Two yellow lenses fill the goggles on an astronaut figure's cap. They are dummies: nobody looks through them.

Each one sits in a coloured ring. Measured up from a ledge inside the ring:
- the bore is 21.48 mm across at the ledge and 21.56 mm at 1.7 mm;
- the ring's top is at 2.2 mm;
- the ledge leaves an 18.4 mm opening in the middle.

The lens should look like bulging glass and stand a little out of its ring. Its face must have no sink marks, and its colour must survive wiping. It is put in from the front after the ring is in place, and must not fall out or show glue. The product uses two, so 200,000 are needed a year.

A solid disc would be nearly 4 mm thick and would sink in the middle, where it shows most. So this is a shallow cup, open toward the ledge, with a face 1.5 mm thick and a side wall of 1.4 mm. It is moulded in yellow ABS, which needs no paint.

It is 21.4 mm across at the ledge, 0.04 mm smaller than the bore all round. That centres it by eye and leaves hardly any gap. The side narrows slightly toward the front for draft.

The rim rises 3.0 mm from the ledge, 0.8 mm above the ring, and is rounded. From there the face domes by another 0.8 mm, which catches the light like glass. The cup's lower edge rests on the ledge, and the glue goes there, out of sight.

The model, in CadQuery:

```python
"""Goggle disc. The origin is the centre of the helmet's round crown: the ring's ledge lies at z = 47.8, and +z points out of the ring."""

import math
import cadquery as cq

HELMET_R = 47.5
GOGGLE_TOP = 50
DISC_R = 10.7


def height_on(r, x):
    return math.sqrt(r * r - x * x)


def dome(r, rim, top):
    """The point at radius r / 2 on the spherical arc from radius r at height rim to the axis at height top."""
    sphere = (r * r + (top - rim) ** 2) / (2 * (top - rim))
    return (r / 2, top - sphere + height_on(sphere, r / 2))


floor, rim = HELMET_R + 0.3, GOGGLE_TOP + 0.8

# Half section of the domed shell: up the outside, then back down the inside
result = (
    cq.Workplane("YZ")
    .moveTo(DISC_R - 1.4, floor)
    .lineTo(DISC_R, floor)
    .lineTo(DISC_R - 0.03, GOGGLE_TOP - 0.3)
    .threePointArc((DISC_R - 0.35, rim - 0.4), (DISC_R - 1.1, rim))
    .threePointArc(dome(DISC_R - 1.1, rim, rim + 0.8), (0, rim + 0.8))
    .lineTo(0, rim - 0.7)
    .threePointArc(dome(DISC_R - 1.5, rim - 1.5, rim - 0.7), (DISC_R - 1.5, rim - 1.5))
    .close()
    .revolve(360, (0, 0, 0), (0, 1, 0))
)
```
